In the back of a server, the port opening has to be closed against radio noise round the connectors. Sizes in mm from the opening's lower left corner, seen from behind.

- Opening 158.75 wide, 44.45 high, in a steel panel 1 thick. The port faces lie 0.3 inside the panel's inner face. From x 160.5 rightward, the card slots' sheet covers that inner face.
- Keyboard and mouse stack: x 15, 14 wide, top at 32.3; round sockets at heights 10.35 and 25.85, plug noses up to 10 across.
- USB stack: x 31, 14.5 wide, top at 19.8.
- Two D-subs: x 55.7 and 91.8, reaching through, 29.4 wide and 8.4 high about height 10; their bodies inside are 31 wide.
- Two network jacks: x 118.2 and 137, 16 wide, tops at 17.3.
- The metal shells of keyboard, USB and network ports must be earthed to the panel.
- Fitted from inside, without tools or loose fasteners.
- 2,000 a year.

Only 0.3 mm lies between panel and ports, so the shield is 0.3 mm sheet. Stainless 304 stays conductive on its surface without plating and, rolled quarter-hard (yield about 515 MPa), is springy enough to hold itself; annealed, at about 210 MPa, it would stay bent. A laser cuts the blank, which saves a die at this volume; a press brake folds the flanges, and a small tool in a hand press bends the fingers.

Two long flanges pass rearward through the opening. Each has a knee that stands about 0.6 mm beyond the opening's edge, behind the panel, so the shield snaps in from inside. The face is 1.5 mm wider than the opening at each end and cannot fall through.

The holes are slightly narrower than the port bodies, so the sheet bears on their faces at both sides; the D-subs' shells and screw posts pass through theirs. Above each of the four tall shells, a finger 4 mm wide is cut free and bent inward to press on the shell's top and earth it.

Fingers and flanges are drawn unloaded, and overlap what they press on. Each finger reaches 0.25 mm below its shell's top, which gives about 5 N at 450 MPa; one that ended level with the top would not press at all. Each flange overlaps the opening's rear edge by 0.06 mm; 0.1 mm further in, it would clear that edge by 0.04 mm and leave the earth to chance.

CAD program (FreeCAD, mm):

```python
"""Port shield. Its two flanges spring through the port opening and catch behind the panel. It bears on the faces of all ports, and a finger presses on each tall shell.
It is drawn unloaded: once fitted, the opening's edges and the shells push its flanges and fingers back.

The opening's lower left corner is at x = -99, z = 5.8; y runs into the server, and the panel's inner face is at y = 16."""

import math

import FreeCAD as App
import Part
from FreeCAD import Vector

PCB = 1.6
PANEL_Y = 16
APERTURE_X, APERTURE_Z, SHIELD_T, SHIELD_R = (-99, 59.75), (5.8, 50.25), 0.3, 0.4
BOARD_Z = 8
BOARD_TOP = BOARD_Z + PCB
KEYBOARD_X = -84
STACK_X = -68
DSUB_X = (-43.3, -7.2)
NETWORK_X = (19.2, 38)
KEYBOARD, STACK, NETWORK = (14, 21, 28.5), (14.5, 17.5, 16), (16, 21, 13.5)


def rounded(points, r):
    """Edges of the open line through the points, with its corners rounded to radius r."""
    edges = []
    start = points[0]
    for before, corner, after in zip(points, points[1:], points[2:]):
        u = (before - corner).normalize()
        v = (after - corner).normalize()
        half = u.getAngle(v) / 2
        reach = r / math.tan(half)
        middle = corner + (u + v).normalize() * (r / math.sin(half) - r)
        a, b = corner + u * reach, corner + v * reach
        edges += [Part.LineSegment(start, a).toShape(), Part.Arc(a, middle, b).toShape()]
        start = b
    return edges + [Part.LineSegment(start, points[-1]).toShape()]


def fold(start, end, *points, t=SHIELD_T, r=SHIELD_R):
    """Bent sheet whose middle follows the points, given in (y, z). All its bends turn left."""
    middle = [Vector(start, y, z) for y, z in points]
    normals = [Vector(1, 0, 0).cross((b - a).normalize()) for a, b in zip(middle, middle[1:])]
    mitres = [(m + n) * (1 / (1 + m.dot(n))) for m, n in zip(normals[:1] + normals, normals + normals[-1:])]
    inner = [p + m * (t / 2) for p, m in zip(middle, mitres)]
    outer = [p - m * (t / 2) for p, m in zip(middle, mitres)]
    outline = Part.Wire(
        [
            *rounded(inner, r),
            Part.LineSegment(inner[-1], outer[-1]).toShape(),
            *rounded(outer[::-1], r + t),
            Part.LineSegment(outer[0], inner[0]).toShape(),
        ]
    )
    return Part.Face(outline).extrude(Vector(end - start, 0, 0))


face, (low, high) = PANEL_Y + SHIELD_T / 2, APERTURE_Z
shield = fold(
    APERTURE_X[0] + 1, APERTURE_X[1] - 1,
    (10, low + 0.7), (12.5, low - 0.45), (face, low + 0.35),
    (face, high - 0.35), (12.5, high + 0.45), (10, high - 0.7),
)
plate = Part.makeBox(
    APERTURE_X[1] - APERTURE_X[0] + 3, SHIELD_T, high - low - 4,
    Vector(APERTURE_X[0] - 1.5, PANEL_Y, low + 2),
)
shield = shield.fuse(plate).removeSplitter()

openings = [
    Part.makeCylinder(6, 2 * SHIELD_T, Vector(KEYBOARD_X, face - SHIELD_T, BOARD_TOP + 14.3 + dz), Vector(0, 1, 0))
    for dz in (-7.75, 7.75)
]
for xs, w, h in (([STACK_X], 14, 15), (DSUB_X, 30, 11), (NETWORK_X, 15, 13)):
    openings += [
        Part.makeBox(w, 2 * SHIELD_T, h, Vector(x - w / 2, face - SHIELD_T, BOARD_TOP + 0.5))
        for x in xs
    ]
shield = shield.cut(openings)

for x, (_, _, h) in [(KEYBOARD_X, KEYBOARD), (STACK_X, STACK), *[(x, NETWORK) for x in NETWORK_X]]:
    top = BOARD_TOP + h
    slot = Part.makeBox(6, SHIELD_T, 10.5, Vector(x - 3, PANEL_Y, top - 7.5))
    finger = fold(x - 2, x + 2, (face, top + 4), (face, top + 1.5), (face + 5, top - 0.15), (face + 7, top + 1))
    shield = shield.cut(slot).fuse(finger).removeSplitter()

result = shield
Part.show(result)
```
